Two of these guide a pair of gripper fingers, one on each side. Datum: the seat, and the middle of the face toward the fingers.

Crossed rollers, Ø2 × 1.9, run along that face. Their centres lie 2.9 mm above the seat and 0.25 mm in front of the face, and each bears at 45°. A roller may press with 122 N. Small ears on the fingers run in the same track, up to 0.7 mm behind the face.

The seat is 41 mm long, with a wall 6.7 mm behind the face, or 7.0 for the rail that is adjusted. That one is pushed forward by two M3 screws, 2.9 mm up and 20.6 apart. Two M2.5 × 12 screws, 31.6 apart and 3.8 mm behind the face, pass through a 2.9 mm base and need 5 mm of thread below. Jaws pass 8.5 mm above the seat. Greased, indoors, 4,000 a year.

The roller's contact decides the material. The flank it bears on is 1.08 mm long, and 122 N on that gives a contact pressure of about 2,000 MPa. Soft steel would dent, so I take stainless 420: milled from flat bar, hardened, then ground on seat, back, top and raceway.

The track is a 90° V, 1.16 mm deep. A slot 0.8 wide at its root, 1.7 mm deep from the face, lets the grinding wheel run out and clears the rollers' edges.

The rail fills its seat, 41 × 6.7, and is 6.5 high, so jaws pass 2 mm above it. The screw heads sit in counterbores 2.7 deep and end below the top. That leaves 5.3 mm of thread under the base. The 2.9 mm holes let the adjusted rail shift by 0.2 mm either way. As the same piece serves both sides, there is one part to make.

The model, in build123d:

```python
"""Rail. Its origin lies in the middle of the lower edge of its grooved face."""

from math import sqrt
from build123d import *

EDGE = 0.2  # broken edge
SCREW_HOLE = 2.9
RAIL_L, RAIL_W, RAIL_H = 41, 6.7, 6.5
RAIL_Y = 6.4  # inner face from the axis
RAIL_SCREW_X, RAIL_SCREW_Y = 15.8, 10.2
RAIL_CBORE_D, RAIL_CBORE_DEPTH = 5, 2.7
TRACK_Z = 2.9  # roller track above the rail seat
VEE_RELIEF_W, VEE_RELIEF_DEPTH = 0.8, 1.7
ROLLER_D = 2
FINGER_W = 11.8
TRACK_Y = (RAIL_Y + FINGER_W / 2) / 2
VEE_DEPTH = ROLLER_D / sqrt(2) - (RAIL_Y - TRACK_Y)  # of the 90 degree grooves in rail and finger


def vee_groove(face, way):
    """Section of a raceway with its relief slot, in a face at this y; way points into the metal."""
    half, root = VEE_RELIEF_W / 2, VEE_DEPTH - VEE_RELIEF_W / 2
    side = [(0, VEE_DEPTH), (root, half), (VEE_RELIEF_DEPTH, half)]
    points = side + [(depth, -z) for depth, z in reversed(side)]
    with BuildSketch(Plane.YZ) as sketch:
        with BuildLine():
            Polyline([(face + way * depth, TRACK_Z + z) for depth, z in points], close=True)
        make_face()
    return sketch.sketch


with BuildPart() as rail:
    Box(RAIL_L, RAIL_W, RAIL_H, align=(Align.CENTER, Align.MIN, Align.MIN))
    chamfer(rail.edges().filter_by(Axis.Z, reverse=True), EDGE)
    extrude(vee_groove(0, 1), RAIL_L / 2, both=True, mode=Mode.SUBTRACT)
    with Locations((0, RAIL_SCREW_Y - RAIL_Y, RAIL_H)):
        with GridLocations(2 * RAIL_SCREW_X, 0, 2, 1):
            CounterBoreHole(SCREW_HOLE / 2, RAIL_CBORE_D / 2, RAIL_CBORE_DEPTH)

result = rail.part
```
